This beam carries the travelling carriage of a gantry loader. Datum: mid-length, centreline, underside; x along, y rearward, z up (mm).

- Frame: flat support below; M8 screws along y = ±60.
- Rails: 20 wide, 2,430 long, at y = ±70, z = 60; M5 every 60. The front one is the reference.
- Rack: 24 square, x = -1,160 to 840, back at y = -48.5, base z = 30; 16 M6 every 125 from x = -1,097.5, y = -39.5; 6 mm dowels at x = -1,035 and 715.
- Pinion: radius 28.5 about y = 0, down to z = 31.
- End plates: M6 at y = ±87, z = 9 and 50.
- Rear face, z = 50: nine M5 every 240 from x = -728; M4 clips every 240 from -608 to 832, and at -935, -1,006, -1,074.
- Rear face, z = 68: M3 sensor screws at x = -882, -872, -832, -822, 948, 958.
- Carriage underside: z = 88.
- Worst rail block: 1,030 N at rest, twice that in motion, 4.6 kN if the vertical axis jams.
- Machine table: 2,440. Mass: 30 kg at most.
- 200 a year.

Two rail seats, a sunken rack and a clear trough for the pinion all run the full length, so one extruded section gives them together. About 490 m a year pays for the die. In 6063-T6 the beam weighs about 23 kg; a plain steel tube of 200 x 80 x 6 would weigh 62 kg.

The length is 2,440 mm, all that the table takes. Four closed cells keep metal under the seats and leave the rest hollow.

Extruded faces are not true enough for rails, so the lands carry 1.5 mm of stock. Routing them to z = 60 leaves a 1.5 mm shoulder against the front rail's outer side. The rack's ledge has 0.5 mm of stock and is cut in the same holding, which keeps rack and rails parallel.

T-slots under the rails take tapped steel strips, so 82 rail screws need no threads in aluminium. Two more slots in the underside take the frame's nuts at any x.

The part in build123d (millimetres):

```python
"""Beam."""

import math
from build123d import *

PITCH = {3: 0.5, 4: 0.7, 5: 0.8, 6: 1, 8: 1.25, 10: 1.5, 12: 1, 16: 2, 20: 1.5}  # M12 and M20 are the fine threads of sensors and sockets
TAP_DRILL = {3: 2.5, 4: 3.3, 5: 4.2, 6: 5, 8: 6.8, 12: 11, 16: 14, 20: 18.5}
RUN_OUT = 3  # pitches of drilled hole under a blind thread
DOWEL, DOWEL_IN, DOWEL_SPARE = 6, 10, 1.5  # ISO 8735; how far it enters the second piece; room under it
DOWEL_SEAT = 5.99
RAIL_W = 20
SLOT_LIP = 4
SLOT_MOUTH, SLOT_W, SLOT_DEPTH = 5.6, 12.6, 10
BUFFER_H = 15
MODULE = 2
LEAD = 500 / 3
PITCH_R = LEAD / math.tau
RACK = 24
RACK_HOLE_AT = 9
RACK_STEP = 125
RACK_LINE = RACK - MODULE
MESH = RACK_LINE + PITCH_R  # from the rack's back to the pinion's axis
X_RACK_L = 2000
X_RACK_SCREWS = 16
X_RACK_START = -1160
BEAM_L = 2440
BEAM_W = 200
BEAM_H = 80
BEAM_WALL = 6
RAIL_SPAN, RAIL_SEAT, RAIL_SHOULDER, SEAT_STOCK = 140, 60, 1.5, 0.5
RAIL_SEATS = [(4 - RAIL_SPAN / 2, RAIL_W + 8), (RAIL_SPAN / 2, RAIL_W + 10)]  # middle, width; the master rail's seat keeps a shoulder
LEDGE, LEDGE_EDGE, TROUGH_FLOOR, TROUGH_SIDE = 30, 33, 18, 54
FOOT_SLOT_Y = 60  # slots 8 for hammer nuts, which enter from below and turn
END_T = 12
END_SCREWS = [(y, z) for z in (9, 50) for y in (-87, 87)]
CLAMP_GROOVE = (9, 14, 5)  # from, to, depth
RAM_X = 46
SADDLE_X0 = -292
SADDLE_X1 = 188
X_RANGE = (BUFFER_H - BEAM_L / 2 - RAM_X - SADDLE_X0, BEAM_L / 2 - BUFFER_H - RAM_X - SADDLE_X1)
TRAY_L, TRAY_X1, TRAY_Z = 2000, BEAM_L / 2 + END_T, 4  # the shelf behind the beam
TRAY_X0 = TRAY_X1 - TRAY_L
TRAY_SCREW_Z = 46
TRAY_STEP = 240
TRAY_SCREWS = [TRAY_X0 + 40 + TRAY_STEP * k for k in range(9)]
SENSOR_SCREWS = (9, 19)
X_OVERRUN = 120
X_FLAG_L = 140
X_SENSOR_Z, X_HOME = 68, 50
X_LIMITS = [RAM_X + end + s * (X_OVERRUN - X_FLAG_L / 2) for end, s in zip(X_RANGE, (1, -1))]
X_SENSORS = (X_LIMITS[0], X_LIMITS[0] + X_HOME, X_LIMITS[1])  # limit, home, limit
HUB_SCREWS = (-34, 34)
X_HUB_X = -1040
LEAD_CLIPS = [x + TRAY_STEP / 2 for x in TRAY_SCREWS[:-2]]
BUNDLE_CLIP_X = -935


def tapped(m, depth=None, drilled=None):
    """A metric thread, right through or so deep over its tap drill."""
    Hole(m / 2, depth)
    if depth:
        Hole(TAP_DRILL[m] / 2, drilled or depth + RUN_OUT * PITCH[m])


def dowel_hole(blind=False):
    if blind:
        Hole(DOWEL_SEAT / 2, DOWEL_IN + DOWEL_SPARE)
    else:
        Hole(DOWEL / 2)


def edge(points, way):
    """Places on a piece's edge, looking that way."""
    return [Plane(p, z_dir=way).location for p in points]


def both_sides(half):
    """A whole outline from its half at x > 0."""
    return half + [(-x, y) for x, y in reversed(half)]


def t_slot(mouth, wide, lip, deep):
    """Corners of a T-slot: across it, and into the face."""
    return [(-mouth / 2, 0), (-mouth / 2, lip), (-wide / 2, lip), (-wide / 2, deep), (wide / 2, deep), (wide / 2, lip), (mouth / 2, lip), (mouth / 2, 0)]


BASE = (Align.CENTER, Align.CENTER, Align.MIN)
RAIL_SLOT = t_slot(SLOT_MOUTH, SLOT_W, SLOT_LIP, SLOT_DEPTH)


def beam_section():
    """Outline and cells of the extrusion (y, z), with stock on its seats."""
    side, wall, land = BEAM_W / 2, BEAM_W / 2 - BEAM_WALL, RAIL_SEAT + RAIL_SHOULDER
    low, high, deep = CLAMP_GROOVE
    back, ledge = MESH - SEAT_STOCK, LEDGE + SEAT_STOCK
    half = [(FOOT_SLOT_Y + u, v) for u, v in t_slot(8.2, 16.5, 4, 11)]
    half += [(side, 0), (side, low), (side - deep, low), (side - deep, high), (side, high)]
    half += [p for z in (23, 54) for p in ((side, z - 0.8), (side - 0.6, z), (side, z + 0.8))]
    half += [(side, BEAM_H - 3), (side - 3, BEAM_H), (wall, BEAM_H), (wall, RAIL_SEAT - 2), (84, RAIL_SEAT - 2), (84, land)]
    half += [(RAIL_SPAN / 2 - u, RAIL_SEAT - v if v else land) for u, v in RAIL_SLOT]
    half += [(57, land), (57, RAIL_SEAT - 2), (TROUGH_SIDE, RAIL_SEAT - 2), (TROUGH_SIDE, LEDGE + 4), (back, LEDGE + 4), (back, ledge), (LEDGE_EDGE, ledge), (LEDGE_EDGE, TROUGH_FLOOR)]
    tower = [(46, 14), (71, 14), (71, 3.5), (81, 3.5), (81, 13), (85, 17), (96.5, 17), (96.5, 45), (84, 45), (82, 47), (57, 47), (57, 31), (54, 31), (46, 23)]
    floor = [(1.5, 3), (49, 3), (49, 11), (45, 11), (43, 13), (43, 15), (1.5, 15)]
    return both_sides(half), [[(s * y, z) for y, z in cell][::s] for cell in (tower, floor) for s in (1, -1)]


def rack_holes(length, count):
    """Along a rack: its screws and its two dowels."""
    screws = [length / 2 + RACK_STEP * (k - (count - 1) / 2) for k in range(count)]
    return screws, [screws[0] + RACK_STEP / 2, screws[-1] - RACK_STEP / 2]


X_RACK_HOLE_Y = RACK_HOLE_AT - MESH
BEAM_RACK_SCREWS, BEAM_RACK_DOWELS = ([(X_RACK_START + x, X_RACK_HOLE_Y, LEDGE) for x in row] for row in rack_holes(X_RACK_L, X_RACK_SCREWS))
BEAM_TRAY_HOLES = [(x, BEAM_W / 2, TRAY_Z + TRAY_SCREW_Z) for x in TRAY_SCREWS]
BEAM_CLIP_HOLES = [(x, BEAM_W / 2, TRAY_Z + TRAY_SCREW_Z) for x in [*LEAD_CLIPS, BUNDLE_CLIP_X, *[X_HUB_X + u for u in HUB_SCREWS]]]
BEAM_SENSOR_HOLES = [(x - u, BEAM_W / 2, X_SENSOR_Z) for x in X_SENSORS for u in SENSOR_SCREWS]
END_THREAD = 18
TRAY_THREAD = 10
LEDGE_THREAD = 17.5
LEDGE_DRILLED = 22
WALL_THROUGH = BEAM_WALL + 1

outline, cells = beam_section()
with BuildPart() as beam:
    with BuildSketch(Plane.YZ):
        Polygon(*outline, align=None)
        for cell in cells:
            Polygon(*cell, align=None, mode=Mode.SUBTRACT)
    extrude(amount=BEAM_L / 2, both=True)
    for y, wide in RAIL_SEATS:
        with Locations((0, y, RAIL_SEAT)):
            Box(BEAM_L, wide, RAIL_SHOULDER, align=BASE, mode=Mode.SUBTRACT)
    with Locations((0, RACK / 2 - MESH, LEDGE)):  # the rack's seat
        Box(BEAM_L, RACK, RACK, align=BASE, mode=Mode.SUBTRACT)
    with Locations(*BEAM_RACK_SCREWS):
        tapped(6, LEDGE_THREAD, LEDGE_DRILLED)
    with Locations(*BEAM_RACK_DOWELS):
        dowel_hole(blind=True)
    with Locations(*edge(BEAM_TRAY_HOLES, (0, 1, 0))):
        tapped(5, TRAY_THREAD)
    with Locations(*edge(BEAM_CLIP_HOLES, (0, 1, 0))):
        tapped(4, TRAY_THREAD)
    with Locations(*edge(BEAM_SENSOR_HOLES, (0, 1, 0))):
        tapped(3, WALL_THROUGH)
    for s in (-1, 1):
        with Locations(*edge([(s * BEAM_L / 2, y, z) for y, z in END_SCREWS], (s, 0, 0))):
            tapped(6, END_THREAD)

result = beam.part
```
